A valve cabinet rides on the slewing column of a pneumatic arm. It has to stand off from the column, because a yoke behind its lowest 90 mm reaches out to 96 mm from the column's axis.

Requirements for the stand-offs, two per machine:

- They start on the flat face of a 70 mm square tube, 35 from its axis.
- They end on the back of the cabinet's mounting plate, 128 from the axis.
- They sit one above the other, 150 apart.
- The cabinet weighs about 15 kg with its valves. Someone may also lean on its front, 240 from the column's face, with 300 N down or sideways.
- Indoors; 120 a year.

The gap from column to plate is 93 mm, so that is the length. What remains to choose is the section.

A downward push is easy: the two struts share it as push and pull over their 150 mm spacing. (150 + 300) x 240 / 150 gives 720 N in each. A sideways push is worse, since both then bend. 300 x 240 / 2 is 36 N m per strut.

Square tube 30 x 30 x 2 has a section modulus near 1,800 mm³, so that makes 20 MPa. It also has flat ends to weld all round, and leaves 20 mm of the column's face free on each side for the torch.

Sawn square from S235 and painted with the column, it needs no other work.

CAD program (build123d, mm):

```python
"""Cabinet strut. z = 0 is the column's face, and z points out to the cabinet."""

from build123d import *

MAST = (70, 70, 5)
CABINET_AT = (-35, -134, 3555)
CABINET_PLATE_T = 6
STRUT = (30, 30, 2)


def box_tube(w, h, wall):
    """EN 10219 hollow section: the corners' outer radius is two walls."""
    with BuildSketch() as sketch:
        RectangleRounded(w, h, 2 * wall)
        RectangleRounded(w - 2 * wall, h - 2 * wall, wall, mode=Mode.SUBTRACT)
    return sketch.sketch


with BuildPart() as piece:
    extrude(box_tube(*STRUT), -CABINET_AT[1] - CABINET_PLATE_T - MAST[1] / 2)

result = piece.part
```
